A toy's clockwork has its gears on one side and its mainspring on the other. This part divides them and holds the spring's outer end. Datum: the winding axis; first number to the rear, second up.

- Spring: strip 0.1 × 4 mm, 366 mm long, on a 4.6 mm arbor that passes through. Its outer end is a short hook, bent outward by 70° at 0.4 mm inner radius.
- Hold the hook at 9 N mm. When the user winds on, let it slip before 20 N mm and catch again, for the toy's whole life.
- Clamped between two case halves, 15 × 25.1 mm outside and 12.9 mm wide inside, by four 1.5 mm pins at (±5.9, 5.9) and (±5.9, -16.0). There are 5.25 mm between the gear half's rim and the spring half's floor.
- Bearings for 1.2 mm journals at (2.38, -10.47) and (4.66, -8.50).
- Pass a 1.5 mm shaft at (-1.30, -7.39) and a 3.15 mm pinion at (-1.65, -13.09).
- 300,000 a year.

The spring's end isn't fixed. It lies in a round pocket whose wall is broken by four gaps of 32°, and the hook bears on the end of a wall. Since it is bent by less than a right angle, the tight spring draws it inward and it slides off, then catches in a later gap. The wall's end is rounded to 0.4 mm to fit the hook's bend, so no sharp corner holds it too long.

The pocket's radius is 5.6 mm. The strip's 37 mm² fill about 45 % of the space round the arbor, near the half that gives most turns. Walls of 0.7 mm stay 0.15 mm clear of the case and stand 4.05 mm high, as tall as the strip is wide. A coned mouth lets the coiled spring be pushed in.

The plate is 1.1 mm thick and parted at mid thickness, so both faces can have lead-ins. PA6 is tough enough for the slipping hook, and serves as a bearing for the journals.

The part in CadQuery (millimetres):

```python
"""Partition. The spring is pushed from its keeper ring into the pocket. Its outer hook bears on the end of any of the pocket's four walls."""

import math
import cadquery as cq

DRAFT = 0.6  # degrees, of the pocket's walls; the holes are straight
LEAD = 0.3  # lead-in of pegs and holes
GAP = 0.15  # between pieces that pass each other
WIRE = 1.5  # the shaft that passes through below the pocket
CASE_HALF = 7.5
CASE_TOP = 7.5
CASE_BOTTOM = -17.6
CASE_CORNER = 1.5
CASE_SIDE = 6
CASE_PLATE = 1.1
CASE_POST = 3.2
CASE_PIN = 1.5
PARTITION_LOW = -0.35
PARTITION_HIGH = PARTITION_LOW + CASE_PLATE
FLOOR = CASE_SIDE - CASE_PLATE
END_PLAY = 0.1
BORE_PLAY = 0.08
JOURNAL = 1.2
MODULE = 0.3
DRIVE_TEETH = 40
OUTPUT_TEETH = 10
WHEEL_TEETH = 24
PINION_TEETH = 8
TRAIN_ANGLES = (-100, -40, -147, 36)  # from each shaft to the next
ANCHOR_REACH = 7.8
ARBOR_R = 2.3
SPRING_THICK = 0.1
SPRING_HALF_TURNS = 29
SPRING_BEND_R = 0.45
SPRING_TAIL = 45
POCKET_R, POCKET_WALL, POCKET_GAPS, POCKET_GAP = 5.6, 0.7, 4, 32


def sin(degrees):
    return math.sin(math.radians(degrees))


def cos(degrees):
    return math.cos(math.radians(degrees))


def polar(radius, angle, start=(0, 0)):
    return (start[0] + radius * cos(angle), start[1] + radius * sin(angle))


OUTPUT_AT = polar(MODULE * (DRIVE_TEETH + OUTPUT_TEETH) / 2, TRAIN_ANGLES[0])
THIRD_AT = polar(MODULE * (WHEEL_TEETH + PINION_TEETH) / 2, TRAIN_ANGLES[1], OUTPUT_AT)
ESCAPE_AT = polar(MODULE * (WHEEL_TEETH + PINION_TEETH) / 2, TRAIN_ANGLES[2], THIRD_AT)
ANCHOR_AT = polar(ANCHOR_REACH, TRAIN_ANGLES[3], ESCAPE_AT)
CASE_POSTS = [(way * (CASE_HALF - CASE_POST / 2), y) for way in (1, -1) for y in (CASE_TOP - CASE_POST / 2, CASE_BOTTOM + CASE_POST / 2)]


def post(d, root, tip, at=(0, 0), draft=0):
    """A post, or the steel for a hole, along Z: d across at its tip and drafted from its root."""
    length, start, way = abs(tip - root), cq.Vector(*at, root), cq.Vector(0, 0, tip - root)
    if draft:
        solid = cq.Solid.makeCone(d / 2 + length * math.tan(math.radians(draft)), d / 2, length, start, way)
    else:
        solid = cq.Solid.makeCylinder(d / 2, length, start, way)
    return cq.Workplane(obj=solid)


def bore(d, mouth, end, at=(0, 0), lead=LEAD):
    """The steel for a hole with a lead-in at its mouth."""
    return post(d, mouth, end, at).union(post(d, mouth, mouth + math.copysign(lead, end - mouth), at, 45))


SPRING_HOOK_ANGLE = 180 * SPRING_HALF_TURNS + SPRING_TAIL

top, nose, span = FLOOR - END_PLAY, SPRING_BEND_R - SPRING_THICK / 2, 360 / POCKET_GAPS - POCKET_GAP
outer = POCKET_R + POCKET_WALL
corner = (math.sqrt(outer**2 - nose**2), nose)
wall = (
    cq.Workplane("XY", origin=(0, 0, PARTITION_HIGH))
    .moveTo(*polar(POCKET_R, -span))
    .lineTo(*polar(outer, -span))
    .threePointArc(polar(outer, -span / 2), corner)
    .lineTo(POCKET_R + nose, nose)
    .threePointArc(polar(nose, 135, (POCKET_R + nose, 0)), (POCKET_R, 0))
    .threePointArc(polar(POCKET_R, -span / 2), polar(POCKET_R, -span))
    .close()
    .extrude(top - PARTITION_HIGH, taper=DRAFT)
)
lead_in = post(2 * POCKET_R - 1, top, top - 2.5 * LEAD, draft=45)

part = (
    cq.Workplane("XY", origin=(0, (CASE_TOP + CASE_BOTTOM) / 2, PARTITION_LOW))
    .rect(2 * CASE_HALF, CASE_TOP - CASE_BOTTOM)
    .extrude(CASE_PLATE)
    .edges("|Z")
    .fillet(CASE_CORNER)
)
for d, at in ((2 * (ARBOR_R + GAP), (0, 0)), (WIRE + 2 * GAP, OUTPUT_AT), (JOURNAL + BORE_PLAY, THIRD_AT), *((CASE_PIN + BORE_PLAY / 2, at) for at in CASE_POSTS)):
    part = part.cut(bore(d, PARTITION_LOW, PARTITION_HIGH, at))
for d, at in ((JOURNAL + BORE_PLAY, ANCHOR_AT), (MODULE * (PINION_TEETH + 3.5), ESCAPE_AT)):
    part = part.cut(bore(d, PARTITION_HIGH, PARTITION_LOW, at))
for i in range(POCKET_GAPS):
    angle = SPRING_HOOK_ANGLE + i * 360 / POCKET_GAPS
    part = part.union(wall.rotate((0, 0, 0), (0, 0, 1), angle).cut(lead_in))

result = part
```
